Closes the top of a narrow welded mast and seats a steering unit and a warning beacon. The origin is the centre of the steering unit's seat, on its upper face.
- Mast sides: 5 mm steel plates, inner faces 74 mm apart. Along the seats, their top edge runs from 36 mm ahead of the beacon's centre to a corner 33 mm behind the origin.
- Steering unit: hangs under a seat that leans back 32°. Body 50 mm across, three M5 threads on 19 mm radius, and a 21 mm shaft collar that passes up through the seat. The hand wheel's hub turns 15 mm above it.
- Beacon: 142 mm forward and 47 mm up, on a seat that tips forward 7°. Foot 68 mm across, with a 15 mm stem downward and two M5 screws 29 mm to each side.
- The hand wheel, 314 mm across and 80 mm above the steering unit's seat, takes 300 N anywhere on its rim.
- Rain-like splashes; water must not stand inside the mast.
- 300 a year.

The two seats differ by 39°, so one strip with one bend serves both and keeps their angle. I cut it from 5 mm S235, 74 mm wide to fit between the sides, bend it on a 5 mm inner radius and weld it along both edges.

At the side of the rim the load gives 300 × 0.157 = 47 N m. Across 74 mm that is about 640 N at each weld. From the unit's 50 mm body to the weld is 12 mm, so a 60 mm length of plate sees about 31 MPa.

A push straight down on the rear of the rim is worse. It acts 176 mm behind the seat's centre and gives 300 × 0.176 = 53 N m along the strip. Taken by two forces 40 mm apart, that is about 1320 N each, or 660 N at each weld. There the body's edge is 22 mm from the weld, and some 20 mm of plate sees about 174 MPa. S235 yields at 235 MPa, so 5 mm holds.

A 22 mm hole clears the collar and three 5.5 mm holes take the screws, whose heads fit under the hub. The beacon gets a 16 mm hole for its stem and two M5 threads cut in the plate, so no nuts have to be held inside the mast.

The rear end stops 2 mm short of the sides' corner and leaves the mast open below it, which lets water out.

The part in CadQuery (millimetres):

```python
"""Mast top, drawn in the robot's coordinates: x forward, y to the left, z up from the floor. The centre of the steering unit's seat, on its upper face, is at (-497.6, 0, 1250.2)."""

import math
import cadquery as cq


def sin(a):
    return math.sin(math.radians(a))


def cos(a):
    return math.cos(math.radians(a))


def sloped(at, angle):
    """A seat across the robot through (x, z); its face tips forward by the angle, and its y is the robot's."""
    return cq.Plane((at[0], 0, at[1]), (cos(angle), 0, -sin(angle)), (sin(angle), 0, cos(angle)))


def spot(seat, x, y, z=0):
    return seat.toWorldCoords((x, y, z))


HAND_WHEEL_AT = (-540, 1318)
HAND_WHEEL_LEAN = 32
COLUMN_DROP = 80
COLUMN_D = 17
LIDAR_AT = (-366, 1178)
LIDAR_TILT = 7
MAST_Y, MAST_WALL = 42, 5
MAST_ARM = (108, 120)
BEACON_SCREWS = [(0, 29), (0, -29)]
BEACON_AT, BEACON_STEM = (-4, 0), (15, 13)  # its lead leaves the stem under the mast's top
HAND_WHEEL = sloped(HAND_WHEEL_AT, -HAND_WHEEL_LEAN)
LIDAR = sloped(LIDAR_AT, LIDAR_TILT)


def side_view(point):
    return point.x, point.z


def shifted(points, about):
    return [(x + about[0], y + about[1]) for x, y in points]


COLUMN = cq.Plane(spot(HAND_WHEEL, 0, 0, -COLUMN_DROP), HAND_WHEEL.xDir, HAND_WHEEL.zDir)
ARM = cq.Plane(spot(LIDAR, 0, 0, MAST_ARM[1]), LIDAR.xDir, LIDAR.zDir)


def knee(depth):
    """The point where the arm and the column's seat meet, at a depth below their upper faces."""
    start = spot(ARM, 0, 0, -depth)
    way = spot(COLUMN, 0, 0, -depth) - start
    return start + ARM.xDir * (way.dot(COLUMN.zDir) / ARM.xDir.dot(COLUMN.zDir))


MAST_KNEE = knee(0)
INNER_KNEE = knee(MAST_WALL)
SEAT_END = -33 + 2  # the slit that is left at the mast's back drains it

# A bent strip between the mast's sides
section = [
    spot(ARM, 32, 0),
    MAST_KNEE,
    spot(COLUMN, SEAT_END, 0),
    spot(COLUMN, SEAT_END, 0, -MAST_WALL),
    INNER_KNEE,
    spot(ARM, 32, 0, -MAST_WALL),
]
top = (
    cq.Workplane("XZ")
    .polyline([side_view(p) for p in section])
    .close()
    .extrude(MAST_Y - MAST_WALL, both=True)
    .edges(cq.selectors.NearestToPointSelector(MAST_KNEE.toTuple()))
    .fillet(2 * MAST_WALL)
    .edges(cq.selectors.NearestToPointSelector(INNER_KNEE.toTuple()))
    .fillet(MAST_WALL)
)

# The steering column and its sensor's screws
top = (
    top.copyWorkplane(cq.Workplane(COLUMN))
    .pushPoints([(0, 0)])
    .hole(COLUMN_D + 5)
    .polarArray(19, 0, 360, 3)
    .hole(5.5)
)

# The beacon's stem and screws
top = (
    top.copyWorkplane(cq.Workplane(ARM))
    .pushPoints([BEACON_AT])
    .hole(BEACON_STEM[0] + 1)
    .pushPoints(shifted(BEACON_SCREWS, BEACON_AT))
    .hole(5)
)

result = top
```
